Filament spools are changed through an opening 430 wide and 690 high in the back of a printer, and this hatch closes it. The compartment behind is a warm-air dryer at up to 70 °C, so damp air has to get out and fresh air in.

Take the opening's lower corner on the hinge side as datum. The hinge axis is 28 mm outside the opening; the hinges' leaves take M4 at x = 8, z = 60, 110, 580 and 630. A handle takes M4 at x = 410, z = 352 and 448. A magnetic gasket lies in a band from 6 to 20 mm outside the opening and is squeezed to 15 mm between the cabinet and the hatch's inner face. The next cover begins at x = 478. The hatch swings through 110°. Yearly need: 200.

A gasket seals only if the hatch stays flat between two hinges and a handle. I fold a shallow tray from 1 mm sheet steel: 480 x 740, with a flange on all four sides that makes it 13 mm deep. The flanges stiffen the thin sheet, hide the gasket and end 3 mm short of the cabinet, so that only the gasket touches. The whole tray weighs about 3 kg.

It reaches 25 mm past the opening on each side, which encloses the 20 mm gasket band with 4 mm to spare inside the flange.

For the air there are three slots near the bottom and three near the top, each 80 x 4 mm and centred on the opening's width. Warm damp air leaves above and draws fresh air in below. Laser cutting makes outline, slots and screw holes in one pass, and relieved corners let all four flanges fold without tearing.

CAD program (build123d, mm):

```python
"""Dryer hatch, shut, in the printer's coordinates: x runs from the hinges to the handle, y to the rear, z up.

The opening's lower corner on the hinge side is at x = -470, z = 200; the cabinet's rear face is at y = 457.
"""

import math
from functools import cache
from build123d import *

T = 1  # the hatch's sheet; the inside bend radius is one thickness
REAR_Y = 457
HATCH = (-495, -15, 175, 915)
HATCH_Y = REAR_Y + 16
HATCH_AXIS, HATCH_HINGES, HATCH_HANDLE = (HATCH[0] - 3, HATCH_Y + 4), (285, 805), (-60, 600)
HINGE_HOLES = (-25, 25)
HANDLE_HOLES = (-48, 48)
DRYER = (-255, 375)
CLEAR = {2: 2.4, 3: 3.4, 4: 4.5, 5: 5.5, 6: 6.6}
CUT = Mode.SUBTRACT


def facing(y):
    """Sketch plane (x, z), facing the front."""
    return Plane.XZ.offset(-y)


def about(centre, spots):
    return [(centre[0] + a, centre[1] + b) for a, b in spots]


def polygon(corners, mode=Mode.ADD):
    """A closed outline through (x, y) or (x, y, corner radius)."""
    points, marks = [Vector(c[0], c[1]) for c in corners], []
    for k, (p, corner) in enumerate(zip(points, corners)):
        if len(corner) > 2 and corner[2]:
            back, on = (points[k - 1] - p).normalized(), (points[(k + 1) % len(points)] - p).normalized()
            half = math.acos(back.dot(on)) / 2
            reach, sag = corner[2] / math.tan(half), corner[2] / math.sin(half) - corner[2]
            marks.append((p + back * reach, p + (back + on).normalized() * sag, p + on * reach))
        else:
            marks.append((p,))
    edges = [Edge.make_three_point_arc(*m) for m in marks if len(m) == 3]
    edges += [Edge.make_line(a[-1], b[0]) for a, b in zip(marks, marks[1:] + marks[:1]) if (a[-1] - b[0]).length > 1e-6]
    face = Face(Wire(edges))
    add(face if face.normal_at().Z > 0 else -face, mode=mode)


def shifted(corners, by, closed=True):
    """The same outline, moved to the left of its direction of travel."""
    points, out = [Vector(c[0], c[1]) for c in corners], []
    for k, p in enumerate(points):
        a, b = p - points[k - 1], points[(k + 1) % len(points)] - p
        a, b = (b, b) if not closed and k == 0 else (a, a) if not closed and k == len(points) - 1 else (a, b)
        a, b = a.normalized(), b.normalized()
        q = p + Vector(-a.Y - b.Y, a.X + b.X) * (by / (1 + a.dot(b)))
        radius = corners[k][2] - math.copysign(1, a.cross(b).Z) * by if len(corners[k]) > 2 else 0
        out.append((q.X, q.Y, radius))
    return out


def folded(line, t):
    """The section of a folded sheet: one face follows the line, and the thickness t lies to its left."""
    turns = [(Vector(*b) - Vector(*a)).cross(Vector(*c) - Vector(*b)).Z for a, b, c in zip(line, line[1:], line[2:])]
    face = [line[0], *((*p, 2 * t if turn > 0 else t) for p, turn in zip(line[1:], turns)), line[-1]]
    polygon(face + shifted(face, t, closed=False)[::-1])


def pan(plane, box, t, depth):
    """A sheet on the plane with four flanges along its normal, and relieved corners."""
    x0, x1, y0, y1 = box
    relief = 2 * t + 0.5
    for a, b, start, length, way, across in ((x0, x1, y1 - relief, y1 - y0, plane.x_dir, -plane.y_dir), (y0, y1, x0 + relief, x1 - x0, plane.y_dir, plane.x_dir)):
        origin = plane.origin + (plane.y_dir if way == plane.x_dir else plane.x_dir) * start
        with BuildSketch(Plane(origin, x_dir=way, z_dir=across)) as section:
            folded([(a, depth), (a, 0), (b, 0), (b, depth)], t)
        extrude(section.sketch, amount=length - 2 * relief, dir=across)


def bosses(plane, spots, d, height, mode=Mode.ADD):
    """Cylinders that stand on the plane."""
    with Locations(plane), Locations(*spots):
        Cylinder(d / 2, abs(height), align=(Align.CENTER, Align.CENTER, Align.MIN if height > 0 else Align.MAX), mode=mode)


def holes(plane, spots, d, depth):
    """Holes that sink from the plane, against its normal."""
    bosses(plane, spots, d, -depth, CUT)


def slots(plane, spots, length, d, depth, angle=0):
    with BuildSketch(plane) as section:
        with Locations(*spots):
            SlotCenterToCenter(length, d, rotation=angle)
    extrude(section.sketch, amount=-depth, mode=CUT)


HATCH_HINGE_HOLES = [z + a for z in HATCH_HINGES for a in HINGE_HOLES]


@cache
def make_dryer_hatch():
    with BuildPart() as p:
        pan(facing(HATCH_Y), HATCH, T, 13)
        slots(facing(HATCH_Y - T), [(DRYER[0], z + 12 * k) for z in (215, 850) for k in range(3)], 76, 4, T)  # fresh air enters below, damp air leaves above
        holes(facing(HATCH_Y - T), [(HATCH_AXIS[0] + 36, z) for z in HATCH_HINGE_HOLES] + about(HATCH_HANDLE, [(0, a) for a in HANDLE_HOLES]), CLEAR[4], T)
    return p.part


result = make_dryer_hatch()
```
